Wanted: a small fan propeller that turns anticlockwise seen from its front, two per toy hovercraft, so 60,000 a year.

It goes on a plain steel shaft, 1.0 mm in diameter, that stands 5 mm out of the motor's face. A bush 3 mm across rises 0.5 mm round the shaft and must not be touched. The motor is 8.5 mm across. It runs free at 46,000 rpm and stalls at 5 mN m; we want it at about 36,000 rpm, where it gives 1.1 mN m. With a blade blocked, the controller limits it to about 1.5 mN m.

The fan runs in a round duct of 44 mm bore and should give at least 0.2 N. Duct and motor can shift a little in a crash, so keep well clear of the wall. Expect warm, damp air and splashes. It is fitted once and must not creep off.

At 40 mm diameter the tips clear the duct by 2 mm. Four blades of 22 mm pitch should load the motor to 1.1 mN m at 36,000 rpm; I expect 0.22 N, to be tested.

I injection mould it in PA6 nylon, which fills thin blades and is tough enough for a press fit. The blades thin from 1 mm at the root to 0.65 mm at the tip.

The hub is 10 mm across under a dome, so it covers the motor's face. It is cored out to a 1.1 mm skirt and a 3 mm boss, because a solid hub would sink and cool slowly. The boss's bore is 0.96 mm, tight enough to grip when the nylon swells. By estimate it still holds 1.9 mN m warm and damp, against 1.5, which is thin and needs a test. The bore is 4.2 mm deep and stops on the shaft's end, leaving 0.8 mm to the motor. A 0.6 mm vent lets the air out.

The part in FreeCAD (millimetres):

```python
"""Propeller CCW. Turns anticlockwise, seen on its dome."""

import math
import FreeCAD as App
import Part
from FreeCAD import Vector

SHAFT_OUT = 5
PROP_D, BLADES = 40, 4
HUB_D, HUB_H, DOME_H, HUB_WALL, HUB_DRAFT = 10, 8.5, 3.8, 1.1, 0.5
HUB_BOSS_D, HUB_BORE, HUB_LEAD_IN = 3, 0.96, 0.3  # a press fit on the plain 1 mm shaft, which stays tight when the nylon swells
HUB_VENT_D = 0.6
PROP_GAP = 0.8  # hub to motor face
HUB_BORE_DEPTH = SHAFT_OUT - PROP_GAP  # the shaft's end stops on the bore's floor
BLADE_CAMBER = 0.04
AEROFOIL = ((1, 0), (0.98, 0.55), (0.94, 0.85), (0.85, 0.98), (0.7, 1), (0.45, 1), (0.25, 0.98), (0.12, 0.84), (0.05, 0.58), (0, 0.3))
BLADE_ROWS = ((2, -2, 2.8, 0.8, 4.8, 1), (4, -2, 4.5, 0.8, 5.2, 1), (6.5, -1.9, 5.4, 1.3, 5.2, 0.9), (9.5, -1.8, 5.7, 2, 4.8, 0.8),
              (14, -1.9, 4.9, 2.7, 4.4, 0.7), (17, -2.1, 3.9, 3, 4.2, 0.65), (20.4, -2.4, 2.5, 3.2, 4, 0.65))
ORIGIN, UP = Vector(0, 0, 0), Vector(0, 0, 1)


def tan(degrees):
    return math.tan(math.radians(degrees))


def camber_line(row, share):
    """A point of a blade's middle surface; share runs from 0 at the trailing edge to 1 at the leading edge."""
    r, trail, lead, low, high, _ = row
    return Vector(r, trail + (lead - trail) * share, low + (high - low) * share + 4 * BLADE_CAMBER * (lead - trail) * share * (1 - share))


def blade_section(row):
    """An aerofoil about the camber line: round in front, and tapering to its trailing edge."""
    _, trail, lead, low, high, thickness = row
    steep = math.hypot(1, (high - low) / (lead - trail))
    points = []
    for way, stations in ((-1, AEROFOIL[:0:-1]), (1, AEROFOIL)):
        points += [camber_line(row, share) + Vector(0, 0, way * steep * thickness * part / 2) for share, part in stations]
    curve = Part.BSplineCurve()
    curve.interpolate(points)
    return Part.Wire([curve.toShape(), Part.LineSegment(points[-1], points[0]).toShape()])


def hub_hollow():
    """The ring that is cored out between the hub's skirt and its boss."""
    inner, boss, top = HUB_D / 2 - HUB_WALL, HUB_BOSS_D / 2, HUB_H - 1.6 * HUB_WALL
    start, end = Vector(inner - 0.15, 0, HUB_H - DOME_H), Vector(boss + 0.15, 0, top)
    radius = 3
    chord = end - start
    sagitta = radius - math.sqrt(radius ** 2 - (chord.Length / 2) ** 2)
    outward = Vector(chord.z, 0, -chord.x).normalize()
    middle = (start + end) * 0.5 + outward * sagitta
    sides = Part.makePolygon([end, Vector(boss, 0, 0), Vector(inner, 0, 0), start])
    profile = Part.Wire(sides.Edges + [Part.Arc(start, middle, end).toShape()])
    return Part.Face(profile).revolve(ORIGIN, UP, 360)


def hub_bore():
    """The shaft's seat: a lead-in, a bore with a floor to stop on, and a vent up through the dome."""
    bore = Part.makeCylinder(HUB_BORE / 2, HUB_BORE_DEPTH)
    lead_in = Part.makeCone(HUB_BORE / 2 + HUB_LEAD_IN, HUB_BORE / 2, HUB_LEAD_IN)
    vent = Part.makeCylinder(HUB_VENT_D / 2, HUB_H)
    return bore.multiFuse([lead_in, vent]).removeSplitter()


blade = Part.makeLoft([blade_section(row) for row in BLADE_ROWS], True, False, False, 8)
blade = blade.common(Part.makeCylinder(PROP_D / 2, HUB_H).rotated(ORIGIN, UP, 180))

shoulder = HUB_D / 2 - (HUB_H - DOME_H) * tan(HUB_DRAFT)
dome_base = Vector(0, 0, HUB_H - DOME_H)
rim, tip = Vector(shoulder, 0, HUB_H - DOME_H), Vector(0, 0, HUB_H)
dome = Part.ArcOfEllipse(Part.Ellipse(rim, tip, dome_base), 0, math.pi / 2)
sides = Part.makePolygon([tip, ORIGIN, Vector(HUB_D / 2, 0, 0), rim])
hub = Part.Face(Part.Wire(sides.Edges + [dome.toShape()])).revolve(ORIGIN, UP, 360)

propeller = hub.multiFuse([blade.rotated(ORIGIN, UP, i * 360 / BLADES) for i in range(BLADES)]).removeSplitter()
propeller = propeller.cut(hub_hollow()).cut(hub_bore()).removeSplitter()

result = propeller
Part.show(result)
```
